Hang the left end of a 0.75 kg tilting ionizing bar from either a frame in front or a beam above, indoors at 0 to 40 °C. The bracket is clamped against a swivel plate on the bar with about 700 N, by an M5 screw under a 15 mm washer; from that plate's face the customer's M5 holes lie 11.5 mm outboard, 23 mm apart vertically in the frame or 14 mm apart front to back in the beam, and from the pivot axis the level body reaches 17.6 mm forward and the plate's corner sweeps a 27.2 mm radius. The bar's air elbow, 7 mm in radius, is centred 28 mm below that axis; its port lies 9.5 mm outboard of the plate's face and reaches 22 mm forward. A curved lug on the plate, 4.5 mm wide and 3.6 mm high at 10 mm radius, with end centres 8 degrees each side of upright, must meet a stop just past 45 degrees each way and may be pushed there with 5 N m; the need is 5,000 a year.

Two flanges on one 4 mm web serve both mountings. The front one's face stands 18 mm ahead of the pivot, so the frame just clears the level body. An elbow port that points forward reaches 4 mm beyond that face and meets a frame that runs down there, so the elbow's designer is asked to have the elbow fitted half a turn round, with its port reaching 22 mm to the rear. For the full tilt, the customer's frame must also stay outboard of the plate's face and end at most 12 mm below the pivot, as the elbow's top then swings up to 28 × cos 45° − 7 = 12.8 mm below it. That leaves 7.5 mm of frame below the lower hole's centre, enough for a 10 mm washer. Both limits go into the mounting instructions. The top one's face is 30 mm above it, so the beam clears the plate's sweep by 2.8 mm.

The mounting slots are 5.5 × 11 mm and centred 12.5 mm out, so an M5 screw can shift 3 mm either way and reach the holes at 11.5 mm. Between the front slots a hollow box ties flange to web. It is 12.6 mm high, which leaves room for 10 mm washers.

The lug runs in an arc slot 4.9 mm wide. The slot's inner edge is at 7.55 mm radius, so the 15 mm washer keeps a whole seat. At the stop, 5 N m is 500 N, or 500 / (4.5 × 3.6) = 31 MPa on the slot's end if this bracket takes it all. That, and the flanges' bending, are to be tested.

It is moulded in PC-ABS V0, with slides for the flange openings. Pockets 2 mm deep thin the web near the flanges against sink marks.

The model, in CadQuery:

```python
"""Left bracket: X points forward, Y up and Z outboard from the swivel plate's face, with the pivot axis at X = 0, Y = 48.

It is drawn as the right bracket, whose X points to the rear, and then mirrored.
For the full tilt, the air elbow's port points to the rear, and a frame in front keeps to Z > 0 and Y >= 36.
"""

import math

import cadquery as cq

WALL, DRAFT, PLAY = 2, 0.6, 0.2
PIVOT_Z, PIVOT_HOLE, TILT = 48, 5.3, 45
STOP_R = 10
STOP_D = 4.5
STOP_ARC = 8
WEB_T, WEB_R, REACH, BRACKET_Y, BRACKET_TOP = 4, 14, 20, (-18, 12), 78
FLANGE_T, FLANGE_Z, FLANGE_R = 3, (39, 71), 4
FLANGE_MID, TOP_MID = sum(FLANGE_Z) / 2, (sum(BRACKET_Y) + FLANGE_T) / 2
SLOT_L, SLOT_W, SLOT_OUT, SLOT_PITCH, TOP_PITCH = 11, 5.5, 12.5, 23, 14  # for M5 screws
SLOT_WASHER = 10
RECESS, RECESS_OUT, RECESS_DEEP, POCKET_W = (14.5, 14), 10.5, 4.5, 5
POCKETS = [(-13.5, *z) for z in ((41, 49), (50.5, 52.5), (54, 66.5), (68, 71))] + [(-11.5, 73, 76), (-5, 70, 74), (1.5, 70, 74), (8, 73, 76)]


def stop_slot(angle, width):
    """The outline of the arc slot around the pivot, reaching an angle to each side of its top."""
    def point(radius, turn):
        turn = math.radians(90 + turn)
        return radius * math.cos(turn), PIVOT_Z + radius * math.sin(turn)

    inner, outer = STOP_R - width / 2, STOP_R + width / 2
    return (
        cq.Workplane("XY")
        .moveTo(*point(outer, -angle))
        .threePointArc(point(outer, 0), point(outer, angle))
        .tangentArcPoint(point(inner, angle), relative=False)
        .threePointArc(point(inner, 0), point(inner, -angle))
        .tangentArcPoint(point(outer, -angle), relative=False)
        .close()
    )


def flange_openings():
    """The stepped recess and the mounting slots of a bracket's two flanges."""
    recess = cq.Plane((BRACKET_Y[0], FLANGE_MID, RECESS_OUT), (0, 0, 1), (1, 0, 0))
    openings = cq.Workplane(recess).rect(*RECESS).extrude(1.2, taper=DRAFT)
    openings = openings.union(
        cq.Workplane(recess).rect(RECESS[0] - 1, RECESS[1] - 2 * WALL).extrude(RECESS_DEEP, taper=DRAFT)
    )
    for plane, pitch in ((cq.Plane((BRACKET_Y[0], FLANGE_MID, SLOT_OUT), (0, 0, 1), (1, 0, 0)), SLOT_PITCH),
                         (cq.Plane((TOP_MID, BRACKET_TOP, SLOT_OUT), (0, 0, 1), (0, -1, 0)), TOP_PITCH)):
        openings = openings.union(
            cq.Workplane(plane)
            .pushPoints([(0, -pitch / 2), (0, pitch / 2)])
            .slot2D(SLOT_L, SLOT_W)
            .extrude(WEB_T, taper=DRAFT)
        )
    return openings


def make_right_bracket():
    (front, back), (low, high) = BRACKET_Y, FLANGE_Z
    front_flange = (
        cq.Workplane("XY", origin=(front + FLANGE_T / 2, FLANGE_MID, 0))
        .rect(FLANGE_T, high - low)
        .extrude(REACH, taper=DRAFT)
        .faces(">Z").edges("<Y").fillet(FLANGE_R)
        .faces(">Z").edges(">Y").fillet(FLANGE_R / 2)
    )
    top_flange = (
        cq.Workplane("XY", origin=(TOP_MID, BRACKET_TOP - WEB_T / 2, 0))
        .rect(back - front - FLANGE_T, WEB_T)
        .extrude(REACH, taper=DRAFT)
        .faces(">Z").edges("|Y").fillet(FLANGE_R)
    )
    web = (
        cq.Workplane("XY")
        .polyline([(front, low), (0, low), (back, PIVOT_Z), (back, BRACKET_TOP), (front + FLANGE_T, BRACKET_TOP), (front, high)])
        .close()
        .extrude(WEB_T, taper=DRAFT)
    )
    pivot_boss = cq.Workplane("XY", origin=(0, PIVOT_Z, 0)).circle(WEB_R).extrude(WEB_T, taper=DRAFT)
    part = web.union(pivot_boss).union(front_flange).union(top_flange)

    blend = cq.Sketch().rect(1.6, 1.6).push([(1, 1)]).circle(1.1, mode="s")
    for root, along, length in (((front + FLANGE_T, FLANGE_MID), (0, -1), high - low),
                                ((TOP_MID, BRACKET_TOP - WEB_T), (-1, 0), back - front - FLANGE_T)):
        plane = cq.Plane((*root, WEB_T), (-along[1], along[0], 0), (*along, 0))  # blend at each flange's root
        part = part.union(cq.Workplane(plane).placeSketch(blend).extrude(length / 2 - 1, both=True))

    box = (
        cq.Workplane("XY", origin=(front + (RECESS_DEEP + WALL) / 2, FLANGE_MID, 0))
        .rect(RECESS_DEEP + WALL, SLOT_PITCH - SLOT_WASHER - 2 * PLAY)
        .extrude(REACH - 1, taper=DRAFT)
    )
    part = part.union(box).cut(flange_openings())

    for y, a, b in POCKETS:  # between the ribs of the inner face
        pocket = cq.Sketch().rect(POCKET_W, b - a).vertices().fillet(0.5)
        part = part.cut(
            cq.Workplane("XY", origin=(y, (a + b) / 2, 0)).placeSketch(pocket).extrude(WEB_T - WALL, taper=DRAFT)
        )

    stop = stop_slot(STOP_ARC + TILT - 0.8, STOP_D + 2 * PLAY).extrude(WEB_T + 0.1, taper=DRAFT)
    pivot = cq.Workplane("XY", origin=(0, PIVOT_Z, 0)).circle(PIVOT_HOLE / 2).extrude(WEB_T + 0.1, taper=DRAFT)
    return part.cut(stop).cut(pivot)


result = make_right_bracket().mirror("YZ")
```
